- A ball bearing carries one side of a robot's tilting wrist. Its outer ring must be free to slide a little in its seat, because the other side of the wrist fixes the position along the axis.
- This part keeps the outer ring from leaving its seat.
- Datum: the bearing's axis and the flat face round the seat's mouth.
- Bearing: 50 × 65 × 7 mm. Its outer face lies 1 mm below the datum face, and its inner ring is about 55 mm across on the outside.
- The face round the seat is aluminium, 10 mm thick, flat out to 105 mm across, and can be threaded.
- A belt runs 15 mm above the face.
- Load: a few newtons, as the ring creeps.
- 400 a year.

This ring must stop the bearing without clamping it. It lies flat on the face, and the 1 mm between it and the bearing is the outer ring's free travel.

The 60 mm bore covers 2.5 mm of the 65 mm outer ring and stays about 2.5 mm clear of the turning inner ring. The outside is 84 mm, enough for four M3 screws on a 75 mm circle. That circle leaves 3.5 mm of aluminium between the threads and the bearing's seat.

With only a few newtons to hold, 2 mm sheet is enough. With the screw heads it stands 5 mm above the face, well below the belt. It is a plain laser-cut ring with four holes, in zinc-plated DC01, and needs no machining.

CAD program (FreeCAD, mm):

```python
"""Bearing retainer."""

import math
import FreeCAD as App
import Part
from FreeCAD import Vector

CLEARANCE = {3: 3.4, 4: 4.5, 5: 5.5, 6: 6.6, 8: 9, 10: 11, 12: 13.5}


def polar(radius, angle):
    return radius * math.cos(math.radians(angle)), radius * math.sin(math.radians(angle))


def circle_of(diameter, count, start=0):
    return [polar(diameter / 2, start + 360 * k / count) for k in range(count)]


RETAINER = (60, 84, 2)
RETAINER_BOLTS = circle_of(75, 4, 45)

bore, diameter, thickness = RETAINER
retainer = Part.makeCylinder(diameter / 2, thickness)
holes = [Part.makeCylinder(bore / 2, thickness)]
for x, y in RETAINER_BOLTS:
    holes.append(Part.makeCylinder(CLEARANCE[3] / 2, thickness, Vector(x, y, 0)))

result = retainer.cut(holes)
Part.show(result)
```
